- Visible face of a mower's controls: it frames a display, a dial and four keys, and closes the cover over them. Datum: the dial's axis; y forward.
- Recess in the cover: 120 mm wide at y = -33, 106 mm at y = 58, corner radius 11, with 0.2 mm of play all round. Its flat floor is open in the middle: 95 × 48 mm centred at y = 5.5, and 64 × 32 mm at y = 39.
- Dial: a fixed 7 mm bush comes up on the axis. A rubber ring, 9.8 mm across, presses from below around it.
- Keys: caps of 13 × 9 mm at (±37,-10) and (±37,13). Rubber walls of 19 × 15 mm press from below around them.
- Display: a clear window, 51.8 × 23.8 mm with a 2 mm step, is bonded from below at y = 39.
- Rain, sun, wet fingers.
- 30,000 a year.

All neighbours meet this piece on flat faces, so it can be flat sheet. Polycarbonate 2 mm thick is tough, matches the window's step, and bridges the 95 × 48 mm opening where the rubber seals push up. One stroke of a hardened punch and die cuts outline and holes, which saves a mould. It holds about ±0.1 mm, so the display's opening is never under 51.9 mm and the window still drops in. A steel-rule die is cheaper, but holds only about ±0.25 mm in sheet this thick, and the window could jam.

- Keys: openings of 13.4 × 9.4 mm leave 0.2 mm round each cap. The sheet around them is plain, as a land for the rubber walls.
- Dial: a 7.6 mm hole clears the bush, and the rubber ring seals outside its edge.
- Display: 52 × 24 mm, so that the window drops in with 0.1 mm on each side.

Adhesive holds the panel on the recess's floor. The land is narrowest at the front, 3 mm, and there the bond needs care. No strip of sheet between an opening and the edge is under 7 mm, so the die can cut them all cleanly.

The part in CadQuery (millimetres):

```python
"""Control panel. The dial's axis, the brief's datum, is at x = 0, y = 250 here; the underside is at z = 0."""

import cadquery as cq

PANEL_PLAN = [(60, 217), (53, 308)]
PANEL_THICK = 2
PANEL_R = 11
DIAL_Y = 250
KEYS, KEY_HOLE = [(37, 240), (37, 263)], (13.4, 9.4, 3.2)
LCD_Y, LCD_W, LCD_L = 289, 52, 24


def both(points):
    """Each point, and its twin on the left."""
    return [(side * p[0], *p[1:]) for p in points for side in (1, -1)]


def whole(half):
    """The right half of an outline, closed with its left half."""
    return half + [(-x, y) for x, y in half[::-1] if x]


def rounded_holes(points, width, length, r):
    """Cutters for rectangular holes with rounded corners, one at each point."""
    return (
        cq.Workplane("XY")
        .pushPoints(points)
        .rect(width, length)
        .extrude(PANEL_THICK)
        .edges("|Z")
        .fillet(r)
    )


panel = (
    cq.Workplane("XY")
    .polyline(whole(PANEL_PLAN))
    .close()
    .extrude(PANEL_THICK)
    .edges("|Z")
    .fillet(PANEL_R)
)
panel = panel.cut(rounded_holes([(0, LCD_Y)], LCD_W, LCD_L, 1.5))
panel = panel.cut(cq.Workplane("XY").center(0, DIAL_Y).circle(3.8).extrude(PANEL_THICK))
panel = panel.cut(rounded_holes(both(KEYS), *KEY_HOLE))

result = panel
```
